The cuff under a worker's upper arm tilts freely at the end of an arm link. This part is its pivot.

From the mid-plane of the slider that carries it:
- The slider is 8.7 mm thick and holds a lined bush, 10 mm inside. The bush's 18 mm flange ends 5.35 mm toward the cuff.
- The cuff's metal shell is bolted against this part by an M5 stud, with a 15 mm washer and a nut behind the slider.
- The arm link's face stands 6 mm toward the cuff. A strap loop on the shell stands about 4 mm back toward it and must swing past.
- The arm presses with up to 150 N, square to the pivot, 54 mm beyond the shell's seat.
- The cuff must turn freely with the nut tight.
- Rain and dust, no grease. 600 a year.

For the cuff to turn with a tight nut, the clamping force must go through the hub and not through the bush. So the journal is 9.9 mm long, while slider and flange take up 9.7 mm. The washer lands on the journal's end, and 0.2 mm of end play is left.

The journal is 9.96 mm across, to run in the 10 mm bush. A shoulder of 20 mm covers the bush's flange and gives the shell a broad seat: 150 N × 54 mm is 8.1 Nm, which on a 10 mm lever pulls the stud with about 0.8 kN. The shoulder is 9 mm long, so the shell stands 8 mm clear of the arm link and the strap loop gets past.

At the root of the journal, 9.4 Nm on a ring of 9.96 by 5.5 mm makes about 107 MPa, no trouble for 7075. Journal and shoulder are turned in one chucking, so they run true. Hard anodising gives the lined bush a surface that lasts without grease.

The part in CadQuery (millimetres):

```python
"""Cuff hub."""

import cadquery as cq

LEAD = 0.5  # lead-in chamfer
EDGE = 0.3  # broken edge
M4 = 4
M5 = 5
CLEAR = {M4: 4.5, M5: 5.5}
HUB_BUSH = dict(inside=10, outside=12, length=9, flange=18)  # the flanged bush in the slider
BUSH_FLANGE_T = 1
ARM_T = 12
ARM_WALL = 1.5
TENON_PLAY = 0.3
HUB_PLAY, HUB_D, HUB_L, HUB_END_PLAY = 0.04, 20, 9, 0.2
TENON_T = ARM_T - 2 * ARM_WALL - TENON_PLAY
HUB_FACE = TENON_T / 2 + BUSH_FLANGE_T
HUB_BACK = -TENON_T / 2 - HUB_END_PLAY

result = (
    cq.Workplane("XY", origin=(0, 0, HUB_BACK))
    .circle((HUB_BUSH["inside"] - HUB_PLAY) / 2)
    .extrude(HUB_FACE - HUB_BACK)
    .faces(">Z")
    .workplane()
    .circle(HUB_D / 2)
    .extrude(HUB_L)
    .faces("<Z or >Z")
    .edges()
    .chamfer(LEAD)
    .faces(">Z")
    .workplane()
    .hole(CLEAR[M5])
    .faces("<Z or >Z")
    .edges(cq.selectors.RadiusNthSelector(0))
    .chamfer(EDGE)
)
```
